Each door lever needs a piece that turns with its sleeve, winds the return spring and stops the lever at 60 degrees up or down. Heights are from the door's face, radii from the lever's axis.

The sleeve is 19.9 across, with four grooves 3.6 wide, cut down to 8.2 from the axis and 30 degrees either side of vertical. A retaining ring on it ends at -3.5, and a fixed boss begins at 0.05. The spring lies between 0.3 and 8.9, and its coil reaches radius 15.5. Its two legs run out horizontally on one side, straight from radius 18.5 to 23.5, 6 apart, and should pinch the piece at rest. A fixed rib between them begins at radius 21.6.

On the other side, two fixed zinc stops reach from radius 16.8 to 24.8. Their flanks lie parallel to lines 60 degrees above and below horizontal, 6.1 off the axis.

Someone may lean on the lever with 25 N m at either stop. 10,000 a year, greased, for 500,000 cycles.

Ring and boss leave 3.55 mm of height, so this is a flat stamping, 2.5 thick, with one tab bent up.

Four teeth, 3.4 wide, fit the sleeve's grooves. At 25 N m each carries about 690 N on 1.5 x 2.5 mm, some 180 MPa. With half a million cycles on top, that calls for a hard surface: 16MnCr5, case hardened and zinc plated.

The tab is 6 wide, exactly the space between the spring's legs, so the spring holds the driver level without dead play. It ends at radius 21, inside the fixed rib, and reaches past both legs in height. Whichever way the lever turns, the tab carries one leg along.

Opposite it, an arm 12 wide and 22.5 long lies flat on the stops after 60 degrees. At 25 N m the contact is about 85 MPa, which zinc can take.

A progressive die pierces and forms it.

The model, in CadQuery:

```python
"""Spring driver. Sits in the sleeve's splines; the bent tab winds the spring and the flat arm meets the stops.

z runs outward from its underside, which sits at -3.45 from the door's face.
"""

import cadquery as cq

BORE = 20
SPLINE_W = 3.6
SPLINE_R = 8.2
SPLINE_ANGLES = (60, 120, 240, 300)
ROSE_H = 17
DRIVER_T = 2.5
TAB = 6
ARM = 12
COIL_R = 14.5
LEG_R = 4
LEG_X = 23.5


def splined(d, play):
    """Section of a sleeve, or with play of the hole that it drives."""
    splines = [
        cq.Location((0, 0, 0), (0, 0, 1), angle) * cq.Location((SPLINE_R + play + BORE / 2, 0, 0))
        for angle in SPLINE_ANGLES
    ]
    return cq.Sketch().circle(d / 2).push(splines).rect(BORE, SPLINE_W - 2 * play, mode="s").clean()


h, tab_x = DRIVER_T / 2, -COIL_R - LEG_R - DRIVER_T / 2
bend = 2 * DRIVER_T  # radius of the sheet's centre line

sheet = (
    cq.Workplane("XZ")
    .moveTo(LEG_X, 0)
    .lineTo(tab_x + bend, 0)
    .tangentArcPoint((-bend - h, bend + h))
    .lineTo(tab_x - h, 12.5)
    .lineTo(tab_x + h, 12.5)
    .lineTo(tab_x + h, bend + h)
    .tangentArcPoint((bend - h, h - bend))
    .lineTo(LEG_X, DRIVER_T)
    .close()
    .extrude(BORE, both=True)
)

outline = (
    cq.Workplane("XY")
    .circle(COIL_R)
    .extrude(ROSE_H)
    .moveTo(-LEG_X / 2, 0)
    .rect(LEG_X, TAB)
    .extrude(ROSE_H)
    .moveTo((LEG_X - 1) / 2, 0)
    .rect(LEG_X - 1, ARM)
    .extrude(ROSE_H)
    .edges("|Z")
    .fillet(0.5)
)

hole = cq.Workplane("XY").placeSketch(splined(BORE + 0.1, 0.1)).extrude(DRIVER_T)

result = sheet.intersect(outline).cut(hole)
```
